The frame is the shoulder of a desktop robot arm. Datum: centre of its foot; x forward, y left, z up. The shoulder axis runs along y at z = 31.8.

- Below: a turntable with two ribs 38.6 mm apart in x, M3 screws coming up at y = ±14, and a screw head 3.8 mm across and 1.7 mm high in the middle.
- Two servos face inward with outputs on the axis. Cases 22.8 mm (upright) × 12.2 mm, centred at z = 26.5; tabs bear at y = ±26. M3 clamp screws at x = ±10.5, z = 26.5.
- The upper arm swings 5 to 125° about a 4 mm tube. Its foot, 9 mm in radius, leaves a gap from y = −10 to 0 for the tube's support.
- A levelling rod pivots on an M4 screw at x = −37, z = 47.8; its eye needs y = −18.5 to −14.3.

Servos stall at 0.18 N m; the rod pulls 1 N. 100 a year, used indoors.

Two servos, the shoulder tube and the rod's anchor must keep their places to each other, so I make them one PLA print, standing on its foot.

The foot is 38 × 52 mm with a 4 mm floor. Cheeks 6.5 mm thick put their outer faces at ±26 mm for the servo tabs, with windows 0.4 mm larger than the cases. Between them a lug 9.4 mm thick fills the arm's gap with 0.3 mm each side. Its bore is reamed to 4.03 mm, so the tube carries the arm and the servo shafts don't. The lug is necked behind, where the upper arm's foot swings through.

The right cheek runs back and up to the anchor; a 1 mm boss brings its face to the rod's eye. All six M3 nuts press into seats 5.4 mm across flats and stay there when their screws are out, which helps at every servo change. A shallow recess underneath clears the middle screw's head.

The model, in build123d:

```python
"""Frame."""

from math import acos, atan2, cos, degrees, hypot, radians, sin
from build123d import *

Y = Vector(0, 1, 0)
Z = Vector(0, 0, 1)
LOW = (Align.CENTER, Align.CENTER, Align.MIN)
SHOULDER_Z = 65
LEVEL_REAR = (-37, 16)  # x, z: shoulder to the anchor pin, and elbow to the rocker's rear pin
PLAY = 0.3  # between printed faces that pass each other
END_PLAY = 0.2  # a lock nut is backed off by this
LEAD_IN = 0.4
SOFT_EDGE = 0.8  # rounded edge of a print
PIVOT_D = 4.1  # drilled, for an M4 screw; with this play the gripper stays level within 3 degrees
TUBE_SEAT = 4.03  # reamed, for a 4 mm tube; shoulder and elbow then let the tool rock 2 mm to either side
M3_CLEAR = 3.4
M3_TRAP = 5.4  # across the flats: an ISO 4032 M3 nut is pressed in, and stays there without its screw
WINDOW_FIT = 0.4
TAPPING_HEAD = (3.8, 1.66)
THIN_NUT_H = 2  # ISO 4035 M4
SERVO_L, SERVO_W = 22.8, 12.2
SERVO_AXIS = 6.1  # from the nearer end of the case
SERVO_MID = SERVO_AXIS - SERVO_L / 2
DRUM_H = 29.2
DISC_Z, DISC_T = DRUM_H, 4
FRAME_SCREW_Y = 14
FRAME_Z = DISC_Z + DISC_T
FRAME_L, FRAME_W, FRAME_R, FLOOR_T = 38, 52, 5, 4
CHEEK_T, CHEEK_ABOVE, CHEEK_BEVEL, CHEEK_BLEND = 6.5, 13, 10, 2.2
CHEEK_OUT = FRAME_W / 2
CHEEK_IN = CHEEK_OUT - CHEEK_T
LUG_R, LUG_FOOT = 5.5, 14
LUG_FLANK, LUG_NECK = 16, 220  # angles at which its front and rear flank leave the round top
ANCHOR_R = 5.5
ANCHOR_ROOT = (-16, 8)  # where its lower and upper edge meet the cheek, above the shoulder
PLATE_SCREW_X = 10.5
TRAP_DEPTH = 2  # of the nut traps
FOOT_SLOT_Y = (-10, 0)
FORE_Y = (-7, 0)
ROCKER_Y = (FORE_Y[0] - PLAY - 5, FORE_Y[0] - PLAY)
ROD_T = 4
REAR_ROD_Y = ROCKER_Y[0] - THIN_NUT_H  # flat face of the levelling rod; at its far end a thin nut lies between it and the rocker, a lever on the elbow
ROD_STACK = ROD_T + END_PLAY
ANCHOR_IN = REAR_ROD_Y - ROD_STACK


def polar(r, angle):
    return r * cos(radians(angle)), r * sin(radians(angle))


def side(y):
    """The sketch plane at y, with x forward and z up. A positive extrusion runs to the right."""
    return Plane.XZ.offset(-y)


def bar_outline(*circles):
    """The outline drawn taut round circles (x, y, r), given anticlockwise."""
    spans = []
    for (x0, y0, r0), (x1, y1, r1) in zip(circles, circles[1:] + circles[:1]):
        out = degrees(atan2(y1 - y0, x1 - x0) - acos((r0 - r1) / hypot(x1 - x0, y1 - y0)))
        spans.append((Vector(x0, y0) + Vector(polar(r0, out)), Vector(x1, y1) + Vector(polar(r1, out))))
    with BuildSketch() as outline:
        with BuildLine():
            for (start, end), (following, _) in zip(spans, spans[1:] + spans[:1]):
                Line(start, end)
                TangentArc(end, following, tangent=end - start)
        make_face()
    return outline.sketch


def servo_window(mouth, depth):
    """Cuts the window for a servo's case, centred on the plane mouth and long along its x, with its lead-in."""
    length, width = SERVO_L + WINDOW_FIT, SERVO_W + WINDOW_FIT
    with BuildSketch(mouth) as window:
        Rectangle(length, width)
    with BuildSketch(mouth) as lead_in:
        Rectangle(length + 2 * LEAD_IN, width + 2 * LEAD_IN)
    extrude(window.sketch, amount=-depth, mode=Mode.SUBTRACT)
    extrude(lead_in.sketch, amount=-LEAD_IN, taper=45, mode=Mode.SUBTRACT)


def nut_trap(mouth):
    """Cuts the seat for an M3 nut, with its lead-in, below the plane mouth."""
    with BuildSketch(mouth) as seat:
        RegularPolygon(M3_TRAP / 2, 6, major_radius=False)
    with BuildSketch(mouth) as lead_in:
        RegularPolygon(M3_TRAP / 2 + LEAD_IN, 6, major_radius=False)
    extrude(seat.sketch, amount=-TRAP_DEPTH, mode=Mode.SUBTRACT)
    extrude(lead_in.sketch, amount=-LEAD_IN, taper=45, mode=Mode.SUBTRACT)


def bore(start, way, length, d, lead_in=LEAD_IN):
    """Cuts a hole from start along way, with a lead-in at each end."""
    for point, inward in ((Vector(start), way), (Vector(start) + way * length, -way)):
        with Locations(Plane(point, z_dir=inward)):
            Cylinder(d / 2, length, align=LOW, mode=Mode.SUBTRACT)
            Cone(d / 2 + lead_in, d / 2, lead_in, align=LOW, mode=Mode.SUBTRACT)


def cross_bore(x, z, span, d):
    """Cuts a hole across the arm, between two y."""
    bore((x, span[0], z), Y, span[1] - span[0], d)


def rim(part, axis, *ends):
    """The outer edges of a part's first (0) or last (-1) faces along an axis."""
    levels = part.faces().filter_by(axis).group_by(axis)
    return [edge for end in ends for face in levels[end] for edge in face.outer_wire().edges()]


def soft_bar(outline, right, left):
    """An outline in x and z, drawn out between two y, with both rims rounded."""
    with BuildPart() as bar:
        extrude(side(left) * outline, amount=left - right)
        fillet(rim(bar, Axis.Y, 0, -1), SOFT_EDGE)
    return bar.part


axis = SHOULDER_Z - FRAME_Z
height, servo_z = axis + CHEEK_ABOVE, axis + SERVO_MID
anchor = (LEVEL_REAR[0], axis + LEVEL_REAR[1])
lug = (FOOT_SLOT_Y[0] + PLAY, FOOT_SLOT_Y[1] - PLAY)
with BuildPart() as frame:
    with BuildSketch():
        RectangleRounded(FRAME_L, FRAME_W, FRAME_R)
    extrude(amount=height)
    with BuildSketch(Plane.XZ):
        Rectangle(FRAME_L + 2, height, align=(Align.CENTER, Align.MIN))
        chamfer(vertices().group_by(Axis.Y)[-1], CHEEK_BEVEL + 1)
        fillet(vertices().group_by(Axis.Y)[-1], 6)
    extrude(amount=FRAME_W, both=True, mode=Mode.INTERSECT)
    fillet([e for e in frame.edges() if e.bounding_box().min.Z > height - CHEEK_BEVEL - 1 and e.bounding_box().size.Y < 2 * FRAME_R], SOFT_EDGE)
    with BuildSketch(Plane.YZ):
        Polygon((-CHEEK_IN, FLOOR_T), (CHEEK_IN, FLOOR_T), (CHEEK_IN, height + 1), (-CHEEK_IN, height + 1), align=None)
        fillet(vertices().group_by(Axis.Y)[0], CHEEK_BLEND)
    extrude(amount=FRAME_L, both=True, mode=Mode.SUBTRACT)
    chamfer(rim(frame, Axis.Z, 0), LEAD_IN)
    # The right cheek runs back and up to the anchor of the levelling rod, whose eye turns against a boss
    root_x = FRAME_R - FRAME_L / 2 + 2
    add(soft_bar(bar_outline((*anchor, ANCHOR_R), (root_x, axis + ANCHOR_ROOT[0], 2), (root_x, axis + ANCHOR_ROOT[1], 2)), -CHEEK_OUT, -CHEEK_IN))
    with Locations(Plane((anchor[0], -CHEEK_IN, anchor[1]), z_dir=Y)):
        Cone(ANCHOR_R - 1, ANCHOR_R - 2, CHEEK_IN + ANCHOR_IN, align=LOW)
    cross_bore(*anchor, (-CHEEK_OUT, ANCHOR_IN), PIVOT_D)
    # The middle lug carries the shoulder tube. It is necked behind, where the upper arm's saddle swings
    with BuildSketch() as outline:
        with BuildLine():
            front, top, neck = (Vector(0, axis) + polar(LUG_R, a) for a in (LUG_FLANK, 90, LUG_NECK))
            ThreePointArc(front, top, neck)
            Polyline(neck, (-LUG_FOOT, FLOOR_T / 4), (LUG_FOOT, FLOOR_T / 4), front)
        make_face()
        fillet(vertices().sort_by_distance(neck)[0], 2)
    add(soft_bar(outline.sketch, *lug))
    cross_bore(0, axis, lug, TUBE_SEAT)
    for way in (-1, 1):
        servo_window(Plane((0, way * CHEEK_OUT, servo_z), Z, Y * way), CHEEK_T)
        for x in (-PLATE_SCREW_X, PLATE_SCREW_X):
            nut_trap(Plane((x, way * CHEEK_IN, servo_z), Z, Y * -way))
            with Locations(Plane((x, way * CHEEK_OUT, servo_z), z_dir=Y * way)):
                Hole(M3_CLEAR / 2, CHEEK_T)
    # Two screws come up from the turntable into pressed-in nuts, so the arm lifts off whole; between them, room for the horn screw's head
    for y in (-FRAME_SCREW_Y, FRAME_SCREW_Y):
        nut_trap(Plane((0, y, FLOOR_T)))
        bore((0, y, 0), Z, FLOOR_T, M3_CLEAR)
    Cylinder(TAPPING_HEAD[0] / 2 + LEAD_IN, 2, align=LOW, mode=Mode.SUBTRACT)

result = frame.part
```
